A monitor and its crosshair unit ride on a robot's turret. This part is the upright of their stand. Datum: the middle of the underside of the base on which the turret turns, x forward, z up, y to the far side.

- Its inner face is at y = −316.
- Low down, two webs meet that face edge on, at x = 84 to 166 and z = 352 and 432. They come from a foot bolted on the turret.
- High up, a shelf frame meets it, x = 104 to 360, z = 724 to 810.
- A motor's rear end reaches y = −306, at x = 140 to 260 and z = 525 to 645. Keep its back free.

Shelf, monitor and unit weigh 10 kg; their weight acts 107 mm inboard of the upright. The monitor's middle is at z = 942. A hard turret stop adds 10 m/s² sideways. The picture shouldn't sway. One per robot, 60 a year.

All neighbours meet one flat face, so the upright can be a single flat plate, laser-cut from S235 and welded to them.

Its outline goes round the motor. A post 60 wide, from x = 80 to 140, passes beside it. The foot widens to 160 where the webs are welded, and the head widens to 280 along the shelf. The head stands 3 mm above and below the shelf frame, for the welds. The inner corners are rounded by 8 to 15 mm.

The post bends about its thin side. Weight gives 11 N m and a hard stop 40 more, so 51 N m act on 60 x 12² / 6 = 1,440 mm³: 35 MPa.

Sway settles the thickness. In 12 mm the post's bending moves the monitor by about 1.5 mm in such a stop; in 8 mm it would be about 5. The plate is otherwise plain, without holes.

CAD program (CadQuery, mm):

```python
"""Stand plate, drawn flat: x is the brief's x, and y its z. The inner face is on z = 0, and the thickness runs from it toward the brief's -y."""

import cadquery as cq

STAND_T = 12
SHELF_X = (104, 360)
SHELF_Z = (724, 810)
# corners (x, y, radius)
STAND_OUTLINE = [
    (80, 340, 5),
    (240, 340, 5),
    (240, 455, 5),
    (172, 455, 15),
    (140, 482, 15),
    (140, SHELF_Z[0] - 3, 8),
    (SHELF_X[1], SHELF_Z[0] - 3, 3),
    (SHELF_X[1], SHELF_Z[1] + 3, 3),
    (80, SHELF_Z[1] + 3, 3),
]

plate = cq.Workplane("XY").polyline([(x, y) for x, y, _ in STAND_OUTLINE]).close().extrude(STAND_T)

for x, y, radius in STAND_OUTLINE:
    corner = cq.selectors.NearestToPointSelector((x, y, STAND_T / 2))
    plate = plate.edges(corner).fillet(radius)

result = plate
```
